Behind the brush roller of a robot vacuum, dirt that the vanes throw back must be stopped and air must not leak in along the floor. This part closes that gap. Datum: the floor, under the roller's axis; sizes in mm.
- It hangs on a plastic guard whose underside is 4.5 above the floor. The guard is 3 thick, and holes may be made in it.
- On top of the guard, the roller's frame reaches back to 24 behind the axis, and two hooks, 58 to 66 to each side of the middle, to 27. Over a row of holes 27.3 behind the axis, 10.5 of height is free. Under the guard, a skid stands 78.8 to each side of the middle.
- The guard's opening is 155 long and ends 17 behind the axis; the guard itself ends at 30.5.
- The roller is 40 across and 152 long, and must not touch this part.
- On carpet the guard sinks until it is 3 above the surface.
- It drags over grit, tile joints and wet floors for the robot's life.
- The owner changes it without tools.
- Yearly need: 30,000.

The lip has to reach the floor and still give way by 1.5 mm on carpet, so it is a rubber blade and not a stiff edge. EPDM stands water and wear, and is pressed and cured in one piece.

The blade starts 17.5 mm behind the roller's axis, just clear of the opening's edge, and leans back on its way down. It thins from about 1.7 mm under its flange to 0.8 at the floor, so it bends near the tip and trails. At 154 mm it covers the roller's full length.

A flange, 1.2 mm thick, lies flat under the guard. Five studs hold it. Each is 2.9 mm thick in a 2.6 mm hole and has a barb that is pulled through the 3 mm wall, so there are no screws or glue, and a worn lip can be pulled off. Each barb is drawn out into a tail 2.4 mm thick that ends 10 mm above the guard. A plain stud that ends 3 mm above it jams in its hole about 1 mm from its tip, so nothing comes out above the 3 mm wall to pull on. Of the tail, about 5 mm stands out for the fingers before the barb enters the hole, so a new lip is fitted by hand. The tail can stay on, 0.5 mm clear of the frame. The barbs are soft enough to strip from a plain two-part mould.

The model, in build123d:

```python
"""Scraper lip. A rubber lip on the floor behind the roller: it seals the chamber, and stops what the vanes throw back.
z = 0 is the floor; y runs to the rear, and y = 0 lies 12 ahead of the roller's axis."""

import math
from build123d import *

DRAFT = 0.6  # degrees
SLEEVE_L = 152
FRAME_FOOT = 7.5
GUARD_REAR = 42.5
GUARD_FOOT = 4.5
SCRAPER_Y, SCRAPER_STUDS, SCRAPER_STUD_Y = 29.5, (-72, -35, 0, 35, 72), 39.3
STUD_D = 2.6
TAIL_D, TAIL_END = 2.4, 10  # it slips through the stud's hole; its end, above the wall


def outline(*corners):
    """A polygon; a corner (x, y, r) is rounded."""
    with BuildSketch() as s:
        Polygon(*[c[:2] for c in corners], align=None)
        for x, y, r in (c for c in corners if len(c) > 2):
            fillet(s.vertices().sort_by_distance((x, y, 0))[0], r)
    return s.sketch


def pad(sketch, z0, z1, angle=DRAFT, on=Plane.XY):
    """The sketch extruded from z0 to z1; it narrows on the way by the draft angle."""
    way = on.z_dir * math.copysign(1, z1 - z0)
    with BuildPart() as p:
        extrude(on.offset(z0) * sketch, amount=abs(z1 - z0), dir=way)
        if angle:
            draft([f for f in p.faces() if abs(f.normal_at().dot(way)) < 0.01], Plane(on.offset(z0).origin, z_dir=way), angle)
    return p.part


def pad_x(sketch, x0, x1, angle=DRAFT):
    """The sketch is drawn in y and z."""
    return pad(sketch, x0, x1, angle, Plane.YZ)


def turned(*profile, at=(0, 0), start=0, arc=360):
    """The profile (r, z) revolved about an upright axis."""
    section = Plane.XZ.rotated((0, 0, start)) * outline(*profile)
    with BuildPart() as p:
        revolve(section, Axis.Z, arc)
    return Pos(*at) * p.part


def stud(at, z, wall):
    """A rubber stud from z up, whose barb is pulled through a wall by its tail."""
    r, far = STUD_D / 2 + 0.15, z + wall
    return turned((0, z), (r, z), (r, far), (r + 0.6, far), (r + 0.6, far + 0.6), (TAIL_D / 2, far + 2.2), (TAIL_D / 2, far + TAIL_END), (0, far + TAIL_END), at=at)


y, under, rear = SCRAPER_Y, GUARD_FOOT - 1.2, GUARD_REAR - 1
with BuildPart() as p:
    add(pad_x(outline((y, GUARD_FOOT), (y + 0.9, 0), (y + 1.7, 0), (y + 1.9, under), (rear, under), (rear, GUARD_FOOT)), -SLEEVE_L / 2 - 1, SLEEVE_L / 2 + 1, 0))
    add([stud((x, SCRAPER_STUD_Y), GUARD_FOOT, FRAME_FOOT - GUARD_FOOT) for x in SCRAPER_STUDS])

result = p.part
```
